Wires run through the middle of a robot's forearm joint, where a hollow shaft spins at 2,600 rpm. A fixed tube must keep them off it. Distances run backward from the front face of the steel hub that carries the tube.

- Hub: bore 32 mm, 9 mm deep. Its front face is free out to 80 mm in diameter and can be tapped.
- Spinning parts: bore 34 mm, from 9.5 to 77 mm. The tube must cover this bore fully but end by 79 mm, so that a belt can pass behind. Six M3 screw heads spin behind the bore on a 42 mm circle, out to 80 mm.
- A plastic liner, 28.1 mm outside, is pressed into the tube and reaches back to 80 mm. Its 35 mm collar rests on the tube's front end.
- The wires may push sideways with 50 N at the free end. The tube must not touch the spinning bore.
- 400 a year.

Between the liner and the spinning bore there are only 3 mm a side for wall and clearance. Steel makes good use of that. A tube of 31.96 mm outside and 28 mm inside has a 2 mm wall and runs 1 mm clear.

It is held only at the hub, and 69 mm stand free. With 50 N at the end it bends by 50 × 69³ / (3 × 210,000 × 21,000) = 0.001 mm, so the clearance is safe.

The tube reaches 78 mm behind the hub's face, 1 mm past the spinning bore. The screw heads go 2 mm further, and there the liner alone stands between them and the wires. In front, a flange 56 mm across and 4 mm thick bears on the hub, with four M4 screws on a 46 mm circle. Their 7 mm heads clear the liner's collar by 2 mm.

Tube and flange are turned in one piece from C45 bar, so the outside that fits the hub is square to the flange. The screw holes are then drilled.

The part in OpenSCAD (millimetres):

```openscad
// J4 sleeve, the fixed tube. z runs forward along the joint's axis, and the hub's front face is at z = 302.

$fn = 96;

CLEARANCE = 4.5;  // M4, ISO 273
SLIP = 0.04;  // comes off a shaft or pilot that slides into its bore
LEAD_IN = 0.5;

PULLEY_TEETH = [16, 27];
J4_MOTOR_FACE = 209;
HUB_END = 302;

J4_SLEEVE_BORE = 28;
J4_SLEEVE_START = J4_MOTOR_FACE + PULLEY_TEETH[0] - 1;
J4_SLEEVE_END = 306;
J4_SLEEVE_D = 32 - SLIP;
J4_SLEEVE_FLANGE_D = 56;
J4_SLEEVE_SCREW_RING = 46;
J4_SLEEVE_SCREW_COUNT = 4;

eps = 0.01;

// Half section in radius and z, with the outside corners chamfered.
module section() {
    tube = J4_SLEEVE_D / 2;
    flange = J4_SLEEVE_FLANGE_D / 2;
    bore = J4_SLEEVE_BORE / 2;

    polygon([
        [tube - LEAD_IN, J4_SLEEVE_START],
        [tube, J4_SLEEVE_START + LEAD_IN],
        [tube, HUB_END],
        [flange - LEAD_IN, HUB_END],
        [flange, HUB_END + LEAD_IN],
        [flange, J4_SLEEVE_END - LEAD_IN],
        [flange - LEAD_IN, J4_SLEEVE_END],
        [bore + LEAD_IN, J4_SLEEVE_END],
        [bore, J4_SLEEVE_END - LEAD_IN],
        [bore, J4_SLEEVE_START + LEAD_IN],
        [bore + LEAD_IN, J4_SLEEVE_START]
    ]);
}

module screw_holes() {
    for (k = [0 : J4_SLEEVE_SCREW_COUNT - 1])
        rotate([0, 0, 360 * k / J4_SLEEVE_SCREW_COUNT])
            translate([J4_SLEEVE_SCREW_RING / 2, 0, HUB_END - eps])
                cylinder(d = CLEARANCE, h = J4_SLEEVE_END - HUB_END + 2 * eps);
}

difference() {
    rotate_extrude() section();
    screw_holes();
}
```
